Design the rotating body of a hub motor for an outdoor robot, 30 a year. It carries tyre, magnets and outer bearing. Axial datum: z = 0 at its open inboard end.

- A cover closes that end with a 107.96 mm spigot, 6 mm long, and six M4 screws on a 58 mm radius.
- Magnet ring, 107.96 mm outside, bonded from z = 16 to 50; 13 N m peak.
- The fixed winding inside it, 90 mm across, reaches z = 54.5.
- Solid tyre from z = 0 to 45, free bore 121 mm, to be stretched 2 to 3%. Its inner bead is 3 mm high and runs from z = 15 to 41 at its root.
- Bearing 15 × 32 × 9 mm from z = 50 to 59, put in from inboard. It carries 197 N and its outer ring turns.
- A fixed brake, 58 mm across, reaches z = 57. Its middle, 46 mm across, stops at z = 49.5 and leaves room for a boss. Its disc, at z = 51 to 54, has a hexagon bore 38.2 mm across flats that this part must turn with 2 N m.
- A bonded 96 mm disc, 2 mm thick, covers the outboard end.

Nearly every face here is round and must run true, so the drum is turned from a 6061-T6 slug in two chuckings. Milling adds the hexagon, the well and the threads.

A 124 mm outside stretches the tyre by 2.5%, and a groove from z = 15 to 41, 3 mm deep, holds its bead. The bore is 108 mm, so the wall is 8 mm and still 5 mm under the groove. The M4 holes sit in the middle of that wall. They are drilled 13 mm deep and end 2 mm before the groove.

The brake and the winding need depth, so a well from 44 to 100 mm diameter goes 10 mm into the floor. It clears the brake by 3 mm and the winding by 5.5 mm, and leaves a 3 mm web. The boss that remains ends 0.5 mm before the brake's middle. It holds the bearing in a seat 0.02 mm under size, with retaining compound, which stops the turning ring from creeping. The press alone would be gone once drum and bearing are about 55 K warmer, since aluminium grows more than steel. Its first 6 mm are milled to a 38 mm hexagon that drives the disc directly.

CAD program (FreeCAD, mm):

```python
"""Drum."""

import math

import FreeCAD as App
import Part
from FreeCAD import Vector

DRUM_D, DRUM_L, DRUM_ROUND = 124, 64, 13
CAP_D = 96
CAP_SINK = 1
DRUM_BORE, DRUM_DEEP, DRUM_HOLE = 108, 50, 25
BOSS_D, WELL_D, WELL_DEEP = 44, 100, 10  # the bearing's boss and the well round it
DRIVE_AF, DRIVE_L = 38, 6  # the hexagon on the drum's boss that turns the brake's disc
BEAD_Z, BEAD_DEEP = (15, 41), 3  # the groove for the tyre's bead
COVER_SCREW_R = 58
COVER_SCREWS = 6
COVER_TAP = 10
OUTER_BEARING, OUTER_BEARING_Z = (15, 32, 9), DRUM_DEEP  # 6002-2RS, clearance C3
BEARING_PRESS = 0.02
LEAD_IN = 0.5


def pins(d, z, spots=((0, 0),)):
    """Cylinders between two heights."""
    return [Part.makeCylinder(d / 2, z[1] - z[0], Vector(x, y, z[0])) for x, y in spots]


def polar(radius, count, start=0):
    angles = [math.radians(start + 360 * k / count) for k in range(count)]
    return [(radius * math.cos(a), radius * math.sin(a)) for a in angles]


def outline(points):
    """A polygon."""
    return Part.Face(Part.makePolygon(points + points[:1]))


def turned(profile):
    face = outline([Vector(r, 0, z) for r, z in profile])
    return face.revolve(Vector(0, 0, 0), Vector(0, 0, 1), 360)


def ring(bore, outside, z):
    return pins(outside, z)[0].cut(pins(bore, z)[0])


AXLE_TIP = OUTER_BEARING_Z + OUTER_BEARING[2]
DRUM_SEAT = (OUTER_BEARING[1] - BEARING_PRESS) / 2
CAP_SEAT = CAP_D / 2 + 0.3
BEAD = [(DRUM_D / 2, BEAD_Z[0]), (DRUM_D / 2 - BEAD_DEEP, BEAD_Z[0]), (DRUM_D / 2 - BEAD_DEEP, BEAD_Z[1]), (DRUM_D / 2, BEAD_Z[1])]
DRUM_OUTSIDE = [(DRUM_D / 2 - LEAD_IN, 0), (DRUM_D / 2, LEAD_IN), (DRUM_D / 2, DRUM_L), (CAP_SEAT, DRUM_L), (CAP_SEAT, DRUM_L - CAP_SINK), (DRUM_HOLE / 2, DRUM_L - CAP_SINK)]
DRUM_INSIDE = [(DRUM_HOLE / 2, AXLE_TIP), (DRUM_SEAT, AXLE_TIP), (DRUM_SEAT, DRUM_DEEP + LEAD_IN), (DRUM_SEAT + LEAD_IN, DRUM_DEEP),
               (DRUM_BORE / 2, DRUM_DEEP), (DRUM_BORE / 2, 1), (DRUM_BORE / 2 + 0.4, 0)]

part = turned(DRUM_OUTSIDE + DRUM_INSIDE)
rim = [e for e in part.Edges if isinstance(e.Curve, Part.Circle)
       and abs(e.Curve.Radius - DRUM_D / 2) < 1e-4 and abs(e.Curve.Center.z - DRUM_L) < 1e-4]
part = part.makeFillet(DRUM_ROUND, rim)
part = part.cut(turned(BEAD))
part = part.cut(ring(BOSS_D, WELL_D, (DRUM_DEEP, DRUM_DEEP + WELL_DEEP)))

corners = polar(DRIVE_AF / 2 / math.cos(math.pi / 6), 6)
hexagon = outline([Vector(x, y, DRUM_DEEP) for x, y in corners]).extrude(Vector(0, 0, DRIVE_L))
part = part.cut(pins(BOSS_D + 2, (DRUM_DEEP, DRUM_DEEP + DRIVE_L))[0].cut(hexagon))

for hole in pins(4, (0, COVER_TAP), polar(COVER_SCREW_R, COVER_SCREWS)):
    part = part.cut(hole)
for hole in pins(3.3, (0, COVER_TAP + 3), polar(COVER_SCREW_R, COVER_SCREWS)):
    part = part.cut(hole)

result = part.removeSplitter()
Part.show(result)
```
